Behind a rotating camera head, leads leave a slip ring close to turning gears. This part must keep them apart and stop the ring's core from turning.

It sits in a recess. Datum is the head's axis at the recess floor, forward positive. The recess is a 38 mm circle about the axis, joined to a 31 mm wide bay that reaches 41 mm above it. The floor has M2 threads 9 mm either side at height 37.5. A channel for the leads, 9 mm wide and 3 mm deep, is sunk in the floor from 17.3 mm below the axis to 21.5 mm above it. At height 26 a 3 mm motor shaft comes through, with screw heads of 3.8 mm at 11.5 mm either side; a turning hub starts 2 mm ahead of the floor.

The hollow spindle, 12.6 mm in bore, turns at 30 degrees a second and starts 1.5 mm ahead. Inside it, the core's 5 mm end has flats top and bottom, 3.8 mm apart, from 29.5 to 34.5 mm ahead. A flat ribbon leaves that end rearward. Dry gas, negligible torque, 200 a year.

One piece does both jobs: a plate that closes the recess, and a tube that reaches into the spindle. Loads are tiny and the volume is low, so it is printed in PETG, plate on the bed and tube upright, without supports.

Only 1.5 mm is free in front of the floor, so the plate is 1 mm thick and clears the spindle by 0.5 mm. Its outline is 0.3 mm inside the recess all round. It has a 5 mm hole for the motor shaft, two of 4.6 mm over the motor's screw heads, and two of 2.4 mm for its own M2 screws.

The tube is 11 mm outside, which leaves 0.8 mm to the turning bore. It ends 33.5 mm ahead and so overlaps the core's flats by 4 mm. Its slot, 8.4 x 4.2 mm, grips those flats loosely and lets the ribbon run back through the same opening. The wall is about 1.1 mm at the slot's corners.

The part in OpenSCAD (millimetres):

```openscad
// Lead shield.

$fn = 96;

HEAD_MODULE = 1;
HEAD_PINION_TEETH = 18;
HEAD_GEAR_TEETH = 34;
HEAD_MESH = HEAD_MODULE * (HEAD_PINION_TEETH + HEAD_GEAR_TEETH) / 2;
ROLL_MOTOR_Y = -149.5;
EAR_PITCH = 23;
SHIELD_T = 1;
SHIELD_TUBE_Y = -183;
SHIELD_SCREWS = [[-9, 37.5], [9, 37.5]];
CLEAR = 2.4;

length = ROLL_MOTOR_Y - SHIELD_TUBE_Y;
eps = 0.01;

module oblong(u0, u1, v0, v1, r) {
    offset(r = r)
        translate([u0 + r, v0 + r])
            square([u1 - u0 - 2 * r, v1 - v0 - 2 * r]);
}

// The chamber's outline, its inner corners filleted, drawn in by a gap.
module roll_chamber(gap = 0, fillet = 8) {
    offset(r = -fillet - gap)
        offset(delta = fillet)
            union() {
                circle(r = 19);
                oblong(-15.5, 15.5, 0, HEAD_MESH + 15, 9);
            }
}

module tube(r, h, chamfer) {
    rotate_extrude()
        polygon([[0, 0], [r, 0], [r, h - chamfer], [r - chamfer, h], [0, h]]);
}

module shield() {
    difference() {
        union() {
            linear_extrude(SHIELD_T)
                roll_chamber(gap = 0.3);
            tube(5.5, length, 0.3);
        }

        translate([0, 0, -eps])
            linear_extrude(length + 2 * eps)
                oblong(-4.2, 4.2, -2.1, 2.1, 1);

        translate([0, 0, -eps])
            linear_extrude(SHIELD_T + 2 * eps) {
                translate([0, HEAD_MESH])
                    circle(r = 2.5);
                for (s = [-1, 1])
                    translate([s * EAR_PITCH / 2, HEAD_MESH])
                        circle(r = 2.3);
                for (p = SHIELD_SCREWS)
                    translate(p)
                        circle(d = CLEAR);
            }
    }
}

shield();
```
